This housing joins the two halves of a haptic arm's forearm and holds the drive that tilts its pen. Sizes are from the drive's axis and the motor's face, with heights square to the forearm. A 6 mm hollow shaft with a flat ends 15 mm behind, and a 10 mm tube starts 12 mm in front, both at height 0. The motor, 16 mm across, hangs below, 11.85 mm off the axis and 40° back from square; an 18.5 mm can covers it. Its face has a 6.5 mm pilot and three M1.6 holes on a 10 mm circle. A 6 × 10 × 3 bearing sits at 1 to 4 mm, and a 20.4 mm wheel turns at 4.5 to 8 mm, with a 2.5 mm stop pin on a 7.5 mm radius that swings 120°. Covers close it at 8.5 mm, on four M1.6 screws from below. Two 1.2 mm cables arrive through the shaft: one for the motor, one leaving at the side. The load is 7.9 N, 115 mm in front. 60 a year, indoors.

Everything here must line up, so the housing is one milled piece of 6061, 15 mm high. A floor, 4 mm thick over the motor, does three jobs: it seats the bearing, carries the motor and has the stop pin's groove, 1.8 mm deep. Above it the gear room has a 10.6 mm radius, inside an outline of 13 mm, so 2.4 mm of wall remains at the sides. It thins to 1.3 mm round the pinion, and to 0.5 mm between the room and the nearest cover screw's hole.

The load bends the rear joint with 7.9·(115 + 29) mm = 1.14 Nm. The shaft therefore sits 14 mm deep in a 10 mm wide tail, under two M3 set screws on its flat. The tube is glued 9 mm deep into a 13 mm snout, with a 2 mm cross pin that keeps its angle.

The can is glued too, with a weak grade that lets it twist off. Its seat lies 0.7 mm off the motor's axis, which opens a way for the motor's cable. The other cable leaves by a 4 mm hole in the flank. Two 2.5 mm dowel holes place the cover that holds the second bearing.

CAD program (FreeCAD, mm):

```python
"""Pitch housing. The origin is on the drive's axis at the motor's face; heights run along y, and z points forward along the forearm."""

import math
import FreeCAD as App
import Part
from FreeCAD import Vector

PITCH_SWING = 120
LEAD = 0.3
PIN_PRESS = 0.02
SEAT = 0.01
CLOSE = 0.02
CLEAR = {1.6: 1.8, 2: 2.4, 2.5: 2.9, 3: 3.4, 4: 4.5}
MR106 = (6, 10, 3, 7.4)
SMALL_PIN = 2.5
GEARMOTOR_PILOT = 6.5
GEARMOTOR_PCD = 10
MODULE = 0.3
PINION_TEETH = 12
WHEEL_TEETH = 66
PINION_SHIFT = 0.5
GEAR_CENTRES = MODULE * ((PINION_TEETH + WHEEL_TEETH) / 2 + PINION_SHIFT)
GEAR_PLATE_T = 4
GEAR_PLATE_W = 20.9
WRIST_SHAFT, WRIST_BORE, WRIST_STOP_R = 6, 3.5, 7.5
SHAFT_SOCKET = WRIST_SHAFT + CLOSE
PITCH_MOTOR_ANGLE = 40
PITCH_R = 13
PITCH_OVAL = 3
LOBE_R = 8.2
PITCH_BOTTOM = -6.5
PITCH_TOP = 8.5
LOBE_CENTRE = 12.6
CAN_COLLAR_R = 10
CAN_COLLAR_TOP = 1.5
TAIL, TAIL_W, TAIL_SOCKET, TAIL_SCREWS = -29, 10, 14, (-25.5, -19.5)
SNOUT, SNOUT_W, SNOUT_SOCKET = 21, 13, 9
PITCH_SCREWS = [(-7.5, 10.5), (-7.5, -10.5), (7.5, 10.5), (10, 6.6)]  # x, z
PITCH_DOWELS = [(-3.2, 12.9), (-3.2, -12.9)]
PITCH_DOWEL_DEPTH = 3.2
CAN_D = 18.6
CAN_SEAT = -3.5
CAN_CENTRE = GEAR_CENTRES - 0.7  # off the motor's axis, to leave a way for its cable
LOOP_HOLE = (-2.2, -7)
LOOP_D = 4
TAIL_WAY_END = -6
PITCH_PIN = 2
TUBE_D = 10
TUBE_PIN_IN = 5
UP = Vector(0, 0, 1)
DOWN = Vector(0, 0, -1)
EAST = Vector(1, 0, 0)
NORTH = Vector(0, 1, 0)
SOUTH = Vector(0, -1, 0)


def polar(r, angle):
    return Vector(r * math.cos(math.radians(angle)), r * math.sin(math.radians(angle)), 0)


def ring_of(r, count, start=0):
    return [polar(r, start + k * 360 / count) for k in range(count)]


def across(y):
    """The placement of a profile at y whose own axes are x and z; it faces -y."""
    return App.Placement(Vector(0, y, 0), App.Rotation(EAST, 90))


def web_between(*discs):
    """Discs (centre, radius), counterclockwise, and what lies between their common tangents."""
    turns = []
    for (a, ra), (b, rb) in zip(discs, discs[1:] + discs[:1]):
        way = math.degrees(math.atan2(b.y - a.y, b.x - a.x))
        spread = math.degrees(math.acos((ra - rb) / a.distanceToPoint(b)))
        turns.append(way - spread)
    rim = []
    for k, (a, ra) in enumerate(discs):
        b, rb = discs[(k + 1) % len(discs)]
        start, end = turns[k - 1], turns[k]
        middle = start + (end - start) % 360 / 2
        rim.append(Part.Arc(a + polar(ra, start), a + polar(ra, middle), a + polar(ra, end)).toShape())
        rim.append(Part.LineSegment(a + polar(ra, end), b + polar(rb, end)).toShape())
    return Part.Face(Part.Wire(rim))


def stop_slot(r, middle, swing, pin):
    """The arc in which a stop pin swings; the pin meets its ends."""
    play = 0.2
    swing -= 2 * math.degrees(play / r)
    start, end = middle - swing / 2, middle + swing / 2
    w = pin / 2 + play
    rim = [
        Part.Arc(polar(r + w, start), polar(r + w, middle), polar(r + w, end)),
        Part.Arc(polar(r + w, end), polar(r, end) + polar(w, end + 90), polar(r - w, end)),
        Part.Arc(polar(r - w, end), polar(r - w, middle), polar(r - w, start)),
        Part.Arc(polar(r - w, start), polar(r, start) + polar(w, start - 90), polar(r + w, start)),
    ]
    return Part.Face(Part.Wire([arc.toShape() for arc in rim]))


def bore(at, along, d, depth, lead=0):
    tool = Part.makeCylinder(d / 2, depth, at, along)
    if lead:
        tool = tool.fuse(Part.makeCone(d / 2 + lead, d / 2, lead, at, along))
    return tool


GEARMOTOR_HOLES = ring_of(GEARMOTOR_PCD / 2, 3, -60)[:2]  # the third lies under the wheel


def gear_seats(swing):
    """Motor face, bearing seat and stop groove, to be cut in a plate that stands on z = 0."""
    top = Vector(0, 0, GEAR_PLATE_T)
    motor = Vector(GEAR_CENTRES, 0, GEAR_PLATE_T)
    tools = [
        bore(top, DOWN, MR106[1] - SEAT, MR106[2], LEAD),
        bore(top, DOWN, MR106[1] - 1.5, GEAR_PLATE_T),
        stop_slot(WRIST_STOP_R, 180, swing, SMALL_PIN).translated(top).extrude(DOWN * 1.8),
        bore(motor, DOWN, GEARMOTOR_PILOT, GEAR_PLATE_T),
    ]
    for hole in GEARMOTOR_HOLES:
        screw = motor + hole
        tools.append(web_between((motor, 1.8), (screw, 1.8)).extrude(DOWN * 1.8))
        tools.append(bore(screw, DOWN, CLEAR[1.6], GEAR_PLATE_T))
    return tools


LOBE_AT = polar(LOBE_CENTRE, -PITCH_MOTOR_ANGLE)
PITCH_GEARS = App.Placement(Vector(0, 0, 0), App.Rotation(NORTH, PITCH_MOTOR_ANGLE) * App.Rotation(EAST, -90))


def pitch_plan(lobe_r):
    return web_between((Vector(0, PITCH_OVAL, 0), PITCH_R), (Vector(0, -PITCH_OVAL, 0), PITCH_R), (LOBE_AT, lobe_r))


bodies = []
for lobe_r, top in ((LOBE_R, PITCH_TOP), (CAN_COLLAR_R, CAN_COLLAR_TOP)):
    height = top - PITCH_BOTTOM
    body = pitch_plan(lobe_r).extrude(UP * height).transformed(across(top).toMatrix())
    tail = Part.makeBox(TAIL_W, height, -TAIL, Vector(-TAIL_W / 2, PITCH_BOTTOM, TAIL))
    snout = Part.makeBox(SNOUT_W, height, SNOUT, Vector(-SNOUT_W / 2, PITCH_BOTTOM, 0))
    body = body.multiFuse([tail, snout]).removeSplitter()
    corners = [
        e for e in body.Edges for w, z in ((TAIL_W, -16), (SNOUT_W, 14))
        if abs(abs(e.CenterOfMass.x) - w / 2) < 0.01 and abs(e.CenterOfMass.z - z) < 1.5
    ]
    bodies.append(body.makeFillet(2.1, corners))
housing = bodies[0].fuse(bodies[1]).removeSplitter()

tail_end = -PITCH_R - PITCH_OVAL - 1
cuts = [Part.makeBox(2 * TAIL_W, PITCH_TOP - TAIL_W / 2, tail_end - TAIL, Vector(-TAIL_W, TAIL_W / 2, TAIL))]

# room for the gears
wheel_room = Part.makeCylinder(GEAR_PLATE_W / 2 + 0.15, PITCH_TOP, Vector(0, 0, GEAR_PLATE_T))
motor_room = Part.makeBox(10.6, 13.2, PITCH_TOP, Vector(GEAR_CENTRES - 6, -6.6, GEAR_PLATE_T))
motor_room = motor_room.makeFillet(2.2, [e for e in motor_room.Edges if e.BoundBox.ZLength > PITCH_TOP / 2])
can_at = Vector(CAN_CENTRE, 0, PITCH_BOTTOM)
gear_cuts = [wheel_room, motor_room] + gear_seats(PITCH_SWING)
gear_cuts += [bore(can_at, UP, CAN_D, CAN_SEAT - PITCH_BOTTOM), bore(can_at, UP, CAN_D - 1, -PITCH_BOTTOM)]
cuts += [tool.transformed(PITCH_GEARS.toMatrix()) for tool in gear_cuts]

cuts += [
    bore(Vector(0, 0, TAIL), UP, SHAFT_SOCKET, TAIL_SOCKET, LEAD),
    bore(Vector(0, 0, TAIL), UP, WRIST_BORE, TAIL_WAY_END - TAIL),
    bore(Vector(0, 0, SNOUT), DOWN, TUBE_D + 0.1, SNOUT_SOCKET, LEAD),
    bore(Vector(-PITCH_R, *LOOP_HOLE), EAST, LOOP_D, PITCH_R + 5),  # crosses the way from the roll shaft and opens into the motor's seat
]
for z in TAIL_SCREWS:
    cuts.append(bore(Vector(0, PITCH_BOTTOM, z), NORTH, 3, -PITCH_BOTTOM))
for x, z in PITCH_SCREWS:
    cuts.append(bore(Vector(x, PITCH_BOTTOM, z), NORTH, 3.2, 2))
    cuts.append(bore(Vector(x, PITCH_BOTTOM, z), NORTH, CLEAR[1.6], PITCH_TOP - PITCH_BOTTOM))
for x, z in PITCH_DOWELS:
    cuts.append(bore(Vector(x, PITCH_TOP, z), SOUTH, SMALL_PIN - PIN_PRESS, PITCH_DOWEL_DEPTH, LEAD))
# a hole for a spring pin, right across the snout
cuts.append(bore(Vector(-SNOUT_W, 0, SNOUT - SNOUT_SOCKET + TUBE_PIN_IN), EAST, PITCH_PIN, 2 * SNOUT_W))

for tool in cuts:
    housing = housing.cut(tool)

result = housing.removeSplitter()
Part.show(result)
```
